The fixed half of a temple hinge on eyeglasses, for the side on the right as seen from the front. Datum: the hinge axis, at mid-height of the temple's knuckle; x outboard, y back.

- The temple's knuckle is 3 across and swings inboard by 88.5 degrees. It is 1.3 thick over its rubbing faces, which are 2.3 across; round them it slopes to 1.1, which leads it into the fork.
- The screw is M1.4 x 0.3, entered from above: 3.4 long, the first 1.5 plain, with a 2.5 head.
- The fork is brazed to the flat inner face of the end piece at x = 1.7. That face is 4.2 high and runs from y = -5.7 to 0. A slot 1.4 high crosses it at mid-height, right through the end piece's thickness of 1.8, and is closed from y = -3.4 back; it can locate the fork.
- The temple should need 0.05 to 0.3 N at its end, about 130 away, even before the screw is tightened hard.
- The pin is pulled back with about 50 N when the head spreads the temple.
- Skin, sweat. 100,000 a year.

Friction has to come from the fork itself, so one of its knuckles is a spring. The gap is milled to 1.3, the same as the temple's knuckle; gold plating then makes the fit about 0.015 tight. The top knuckle is only 0.6 thick and free for 3.2 ahead of the axis, so it gives and presses. I estimate 0.06 N at the temple's end, to be tested; the screw adds more.

The bottom knuckle is 1.5 thick for five turns of thread. The top hole is 1.5, so the screw passes freely.

Only the foot ahead of y = -3.2 touches the end piece, since braze further back would lock the spring. A key 1.36 high fits the slot and butts on its closed end, which sets height and position.

The blank is metal injection moulded in stainless 420, then milled, drilled and tapped. Being the same above and below, one blank can be machined for either side.

The part in FreeCAD (millimetres):

```python
"""Right hinge fork. Around the hinge's axis. The top knuckle clears the screw, the bottom one is tapped. One blank, turned over, serves both sides."""

import math

import FreeCAD as App
import Part
from FreeCAD import Vector

THREAD = 1.4
HOLE = 1.5
EYE_T = 1.8
SLOT_H = 1.4
WEB_L = 3.4
WEB_T = 1.5
BARREL_D, SWING_PLAY = 3, 0.2
FOOT_L, FOOT_T, FOOT_TAPER, FORK_ROOT = 5.6, 0.6, 35, 3.2  # brazed ahead of the root only, so that the top knuckle can spring
KEY_H = SLOT_H - 0.04  # the fork's key lies in the end piece's slot and butts on its closed end, which places the hinge for brazing
TOP_KNUCKLE = 0.6
KNUCKLE_T = 1.3
BOTTOM_KNUCKLE = 1.5
FORK_GAP = KNUCKLE_T  # both are milled; plated, they are 0.015 tight: the top knuckle presses as a spring, and the screw adds to it
FORK_TOP, FORK_BOTTOM = FORK_GAP / 2 + TOP_KNUCKLE, -FORK_GAP / 2 - BOTTOM_KNUCKLE
HINGE_IN = BARREL_D / 2 + SWING_PLAY + EYE_T / 2
side = 1
machined = True

land = HINGE_IN - EYE_T / 2
taper = math.radians(FOOT_TAPER)
inner, outer = ((way * BARREL_D / 2 * math.cos(taper), -BARREL_D / 2 * math.sin(taper)) for way in (-1, 1))
foot = inner, (land - FOOT_T, -FOOT_L), (land, -FOOT_L), (land, -FORK_ROOT), outer
points = [Vector(side * x, y, FORK_BOTTOM) for x, y in foot]
barrel = Part.Arc(points[-1], Vector(0, BARREL_D / 2, FORK_BOTTOM), points[0]).toShape()
outline = Part.Wire(Part.makePolygon(points).Edges + [barrel])
fork = Part.Face(outline).extrude(Vector(0, 0, -2 * FORK_BOTTOM))
key = Part.makeBox(
    WEB_T, FOOT_L - WEB_L, KEY_H,
    Vector(side * (land + WEB_T / 2) - WEB_T / 2, -FOOT_L, -KEY_H / 2),
)
fork = fork.fuse(key)
if machined:
    corner = Vector(-BARREL_D, -FORK_ROOT, 0)
    fork = (
        fork.cut(Part.makeBox(2 * BARREL_D, 2 * FORK_ROOT, FORK_GAP, corner - Vector(0, 0, FORK_GAP / 2)))
        .cut(Part.makeBox(2 * BARREL_D, 2 * FORK_ROOT, BOTTOM_KNUCKLE, corner + Vector(0, 0, FORK_TOP)))
        .cut(Part.makeCylinder(THREAD / 2, -FORK_BOTTOM, Vector(0, 0, FORK_BOTTOM)))
        .cut(Part.makeCylinder(HOLE / 2, FORK_TOP))
    )

result = fork.removeSplitter()
Part.show(result)
```
